The upper ends of a rover's two front dampers hang under its top rails, each held between a front and a rear plate. Design one plate that serves in both places.

Datum: the vehicle's centreline, at the height of the rails' axes.

- The rails are level tubes of 25 mm. At the dampers' plane they lie 70.5 mm each side, and converge toward the front by 3.7 degrees each.
- The plates' facing sides are 24 mm apart, with the dampers' plane midway.
- M10 damper bolts: 172 mm each side, 46.3 mm down. Each damper pushes up with 1,340 N in a hard bump, shared by the two plates.
- The front plate also holds a lidar bracket with two M6 bolts, 30 mm each side and 30 mm down.
- Outdoor use. Two per vehicle make 20 a year.

Each plate takes 670 N per damper, 101.5 mm outside the rail. That bends it with 68 N m all the way between the rails. The weakest place is under the rail's notch, where 47.8 mm of height remains. At 4 mm thickness the stress is 68,000 / 1,523 = 45 MPa, so S235 is enough.

The plate is one flat laser cut, 376 mm long. Its upper edge ends 2 mm below the rails' axes, with half-round notches that seat it against the tubes for welding. Outside the rails it slopes down to the damper bolts, where the moment falls away.

The rails converge, so they stand about 1 mm further out or in at the two plates than midway between them. Each notch is therefore 2.4 mm wider than the tube, and one cutting pattern fits front and rear. Both plates carry the lidar's 6.6 mm holes, though only the front one uses them.

The model, in CadQuery:

```python
"""Tower plate. Its origin is on the vehicle's centreline at the damper bolts' height, 46.3 mm below the rails' axes; x runs across the vehicle and y up. Heights among the constants are from the floor."""

import math
import cadquery as cq

WHEELBASE = 1134
SIDES = (-1, 1)
SIDE_X, SIDE_Y, SIDE_YAW = 118, 400, 3.7
CLEAR = {3: 3.4, 4: 4.5, 5: 5.5, 6: 6.6, 8: 9, 10: 10.5, 12: 13}  # ISO 273


def side_x(y):
    return SIDE_X - (y - SIDE_Y) * math.tan(math.radians(SIDE_YAW))


def both_sides(points):
    """An outline from its right half."""
    return [*points, *((-x, y) for x, y in points[::-1])]


TUBE_D = 25
BOX = 30
RAIL_Z = 232  # middle of the lower rails
RAIL_TOP = RAIL_Z + BOX / 2
TOP_RAIL = [(0, RAIL_TOP), (0, 368), (172, 578), (548, 702), (660, 550), (806, 550), (806, RAIL_TOP)]
TAB_T = 4
DAMPER_L = 290
EYE_R = 14  # metal round a damper bolt


def damper_top(foot, top_across):
    return top_across, foot[1] + math.sqrt(DAMPER_L**2 - (top_across - foot[0]) ** 2)


FRONT_DAMPER_FOOT = (232, 220)
FRONT_DAMPER_TOP = damper_top(FRONT_DAMPER_FOOT, 172)
LIDAR_BOLTS = [(-30, 520), (30, 520)]  # x, z


def make_tower_plate():  # carries both front dampers under the top rails
    x, z = FRONT_DAMPER_TOP
    top = TOP_RAIL[4][1] - z - 2
    return (
        cq.Workplane("XY")
        .polyline(both_sides([(x + EYE_R + 2, -EYE_R), (x + EYE_R + 2, EYE_R), (100, top)]))
        .close()
        .extrude(TAB_T)
        .edges("|Z").edges("<X or >X").fillet(12)
        .edges("|Z").edges(">Y").fillet(5)
        .pushPoints([(s * x, 0) for s in SIDES])
        .circle(CLEAR[10] / 2)
        .cutBlind(TAB_T)
        .pushPoints([(a, b - z) for a, b in LIDAR_BOLTS])
        .circle(CLEAR[6] / 2)
        .cutBlind(TAB_T)
        .pushPoints([(s * side_x(WHEELBASE), top + 2) for s in SIDES])
        .slot2D(2.4 + TUBE_D, TUBE_D)
        .cutBlind(TAB_T)
    )


result = make_tower_plate()
```
